Cable bundles in a vehicle have to cross above two gearmotors that rock, and must not sag onto them. This part holds a bundle up at one point.

- It stands on a steel floor plate (z = 0), to which it can be joined for good.
- The bundle is 26 mm across, runs fore and aft, and has its middle at z = 115 mm.
- A 4.8 mm wide cable tie holds the bundle down.
- Sideways there are 21 mm between a motor flange and a swinging arm. The bundle's centreline lies 7 mm from the flange and 14 mm from the arm.
- Fore and aft, one of the places has a fixed angle 21 mm from the part's middle.
- The load is the cables' weight and jolts from floor joints. Cable sheaths must not be cut.
- 800 a year.

A post that stands edge-on to the gap is the simplest answer: a 4 mm steel plate, laser cut, in the plane of the cable run. It takes up 4 of the 21 mm and leaves 5 mm to the motor flange and 12 to the arm.

The foot is 36 mm long, for a weld that resists fore-and-aft pull, and stays 3 mm short of the fixed angle. The plate narrows to 20 mm at the top, 102 mm up, where the bundle's underside lies. A 9 x 5 mm slot just below takes the tie, which wraps bundle and post together.

The top corners are rounded to 3 mm. The piece is tumbled after cutting, because a laser edge would work through a sheath in time.

The model, in CadQuery:

```python
"""Tall rest. Lies flat: x runs fore and aft, y is the height above the ground, and the brief's z = 0 is y = 29. The lane is the cable bundle."""

import cadquery as cq

PLATE = 4
KEEL_Z = 25
FLOOR_Z = KEEL_Z + PLATE
HUMP_Z = 144
REST_FOOT, REST_W, REST_TOP, REST_SLOT = 36, 20, 13, 22  # top and slot lie so far under the lane's middle

lane_z = HUMP_Z

half, top = REST_W / 2, lane_z - REST_TOP
part = (
    cq.Workplane("XY")
    .polyline([(-REST_FOOT / 2, FLOOR_Z), (REST_FOOT / 2, FLOOR_Z), (half, top), (-half, top)])
    .close()
    .extrude(PLATE / 2, both=True)
    .edges("|Z and >Y")
    .fillet(3)
)
window = (
    cq.Workplane("XY")
    .box(9, 5, PLATE)
    .edges("|Z")
    .fillet(1)
    .translate((0, lane_z - REST_SLOT - 2.5, 0))
)

result = part.cut(window)
```
